Each emergency stop button of a cart sits in a recessed cup behind the side skirt, and a frame on the skirt's outer face holds the cup and hides the hole: 240 frames a year. From the button's axis, the skirt's hole is 76 mm square, and M4 threads lie 43 mm across and 43 mm up or down in each corner. The cup's rim butts against the back of the frame; it is 72 mm square outside, with walls 2 mm thick. The frame and its screw heads, 3.1 mm high, must stay within 10 mm of the skirt, behind the deck's edge. A hand strikes the button inward, hard and in a hurry. The hall is dusty.

A blow on the button presses this frame flat against the skirt, so the screws hardly feel it and thin sheet will do. I choose DC01 at 2 mm, the same as the cup's walls, because equal thicknesses weld together without burning through. With the screw heads it stands 5.1 mm out, half of what is allowed.

The frame is 100 mm square, which covers the 76 mm hole by 12 mm all round and leaves 7 mm from each screw's centre to the edge. Its opening is 68 mm square, level with the inside of the cup, so no ledge catches a glove or collects dust. Four 4.5 mm holes pass the M4 screws. The outer corners have a 2 mm radius.

Laser cutting makes it in one pass. It is powder coated only after the cup is welded on, so that the joint is covered too.

The model, in OpenSCAD:

```openscad
// Stop bezel.

$fn = 96;

SMALL_SCREW_CLEAR = 4.5;  // clearance hole to ISO 273
BEZEL = 100;
BEZEL_SCREW = 43;
CUP_W = 72;
SHEET_T = 2;
BOTH = [-1, 1];

module rounded_square(size, r) {
    offset(r = r)
        square(size - 2 * r, center = true);
}

linear_extrude(height = SHEET_T)
    difference() {
        rounded_square(BEZEL, SHEET_T);
        rounded_square(CUP_W - 2 * SHEET_T, SHEET_T / 2);
        for (s = BOTH, e = BOTH)
            translate([s * BEZEL_SCREW, e * BEZEL_SCREW])
                circle(d = SMALL_SCREW_CLEAR);
    }
```
